In a small thermal printer, paper leaves the top of a rubber platen and has to reach the slot in the front without following the platen down. Design the bridge between the two.

Datum: middle of the paper, on the printer's front face, at the height where the paper leaves the platen.
- Platen: 16.2 mm across and 110 mm long, axis 28 mm behind and 8 mm below.
- Slot: 118 × 6 mm, centred on the datum, in a 1.5 mm wall.
- Side plates: 8 mm thick, inner faces 57 mm left and right. Each has two holes for M3 × 12 screws from outside, 7 and 15 mm behind and 11.5 mm below.
- Guide rod: 8 mm across, axis 12 mm behind and 21.5 mm below.
- Tear blade: above the path, its edge 0.5 mm over the datum.

The paper is 110 mm wide and 0.1 mm thick, slides at 25 mm/s and puts no load worth counting on the part. Sixty are needed each year.

The paper must be caught close to the rubber and carried over the slot's lower edge. A folded channel, 114 mm long to fit between the side plates, does both.

- Its upper face lies 2 mm below the paper's path. That is 1 mm above the slot's lower edge, so the paper's end cannot catch there.
- It runs from 2 to 20.5 mm behind the front. The front edge clears the wall by 0.5 mm, and the rear edge comes within 0.65 mm of the rubber, which leaves the paper's end little room to go down.
- A flange of 15 mm at each end takes two clinch nuts, so the bed cannot tilt. The nuts must be of the hardened grade for stainless sheet; ordinary ones don't bite into it. The flanges end 0.5 mm above the guide rod and pass 0.5 mm outside the ends of the rubber.

The sheet is 1.5 mm stainless 304, laser cut, folded and tumbled. It stays bare: paper rubs along it all its life and would wear through a coat.

The model, in OpenSCAD:

```openscad
// Paper bed. The origin lies in its upper face, 2 mm below the brief's datum.

$fn = 96;

eps = 0.01;
SIDES = [-1, 1];

CLINCH_HOLE = 4.2;  // for an M3 self-clinching nut in thin sheet
CHEEK_IN = 57;
CHEEK_T = 8;
CHEEK_FRONT = 2;
CHEEK_OUT = CHEEK_IN + CHEEK_T;

// lifts the paper off the platen and carries it to the slot
BED_T = 1.5;
BED_Y = [CHEEK_FRONT, 20.5];
BED_FLANGE = 15;

// screws, each placed by the face under its head
BED_SCREW_LENGTH = 12;
BED_SCREW_Y = [7, 15];
BED_SCREW_Z = -9.5;

front = BED_Y[0];
back = BED_Y[1];

// Area under a bend of radius r, down to low; all bends share their centres.
module under_bends(r, low) {
    zone = 2 * BED_T;  // inside radius and sheet
    x = CHEEK_IN - zone;
    hull() {
        for (s = SIDES)
            translate([s * x, -zone]) circle(r);
        translate([-x - r, low]) square([2 * (x + r), -zone - low]);
    }
}

// Section of the folded sheet, with a flange down at each side.
module fold() {
    difference() {
        under_bends(2 * BED_T, -BED_FLANGE);
        under_bends(BED_T, -BED_FLANGE - eps);
    }
}

module clinch_holes() {
    for (s = SIDES, y = BED_SCREW_Y)
        translate([s * CHEEK_OUT, y, BED_SCREW_Z])
            rotate([0, -s * 90, 0])
                cylinder(d = CLINCH_HOLE, h = BED_SCREW_LENGTH);
}

module bed() {
    difference() {
        translate([0, back, 0])
            rotate([90, 0, 0])
                linear_extrude(back - front) fold();
        clinch_holes();
    }
}

bed();
```
